Keeps spray and rinse water out of a drone's electronics bay, along one of its four straight sides.

- Datum: the bay's upright centre axis.
- Floor plate: its edge is 140 mm out, stepping to 142.5 mm over the middle 124 mm with a 7 mm ramp at each end.
- Cover: drops on from above. Its inner face follows the plate's edge, 1.9 mm further out.
- Ends: rubber seals round the arms begin 93.5 mm to either side of the middle, with a corner 141.3 mm out. From there their inner faces slope away at 45 degrees, and cross the line of the plate's edge at 94.8 mm.
- Screw heads on the plate reach out to 130.8 mm.
- The cover comes off for service and must go back without anyone guiding the seal.
- Dust, drift and a garden hose, but no standing water.
- 1,600 a year.

The gap is 1.9 mm wide and follows a stepped edge, so I cut a strip to that outline instead of bending a straight profile round it. Self-adhesive closed-cell foam sheet, 3 mm thick, is die-cut and stuck on top of the plate, where it stays when the cover is lifted.

Its outer edge stands 2.7 mm beyond the plate. The cover squeezes that to 1.9 mm, or 30 per cent: enough to seal, and soft enough for a thin cover to slide past.

The inner edge is straight, 134 mm from the axis. That clears the screw heads by 3 mm and leaves at least 6 mm of glued width. At 187 mm long, the strip would only touch the corner of the arm seal at each end: its own end is square and the seal's face slopes, so a hole of about 1.3 by 1.3 mm would stay open beside the plate's edge, and a hose could drive water through it. The strip is therefore 191 mm long, so that its ends press into the seals, by 0.7 mm at the plate's edge. The two inner corners are cut off by 1.5 mm.

CAD program (CadQuery, mm):

```python
"""Edge seal. Foam strip on the lower plate, from one sealing ring to the next; the canopy's skirt squeezes its 2.7 mm overhang by 30 per cent.
x counts outward from the strip's inner edge, 134 mm from the bay's axis; y from the middle of the side; z up from the plate's top."""

import math
import cadquery as cq

PLATE_GAP = 50
CANOPY_HALF, CANOPY_WALL, CANOPY_DRAFT = 140, 1.02, 3   # the least wall that 2 mm sheet draws to
CANOPY_EAVE = 30
CANOPY_R = 10
PANEL_HALF, PANEL_RAMP, PANEL_RISE = 62, 7, 2.5
SEAL_IN, SEAL_LEN, SEAL_T, SEAL_SQUEEZE, SEAL_MITRE = 134, 191, 3, 0.8, 1.5   # long enough to press into the sealing rings


def tan(angle):
    return math.tan(math.radians(angle))


def panel_line(half, panel, rise):
    return [(half, -panel - PANEL_RAMP), (half + rise, -panel), (half + rise, panel), (half, panel + PANEL_RAMP)]


def wall_inset(z):
    return (z - CANOPY_EAVE) * tan(CANOPY_DRAFT)


half = CANOPY_HALF - (wall_inset(-PLATE_GAP / 2) + CANOPY_WALL - SEAL_SQUEEZE)
panel = PANEL_HALF * half / CANOPY_HALF
width, end = half - SEAL_IN, SEAL_LEN / 2

seal = (
    cq.Workplane("XY")
    .polyline([
        (0, -end + SEAL_MITRE), (SEAL_MITRE, -end), (width, -end),
        *panel_line(width, panel, PANEL_RISE),
        (width, end), (SEAL_MITRE, end), (0, end - SEAL_MITRE),
    ])
    .close()
    .extrude(SEAL_T)
    .edges("|Z")
    .filter(lambda e: abs(e.Center().y) < panel + PANEL_RAMP + 1)
    .fillet(CANOPY_R)
)

result = seal
```
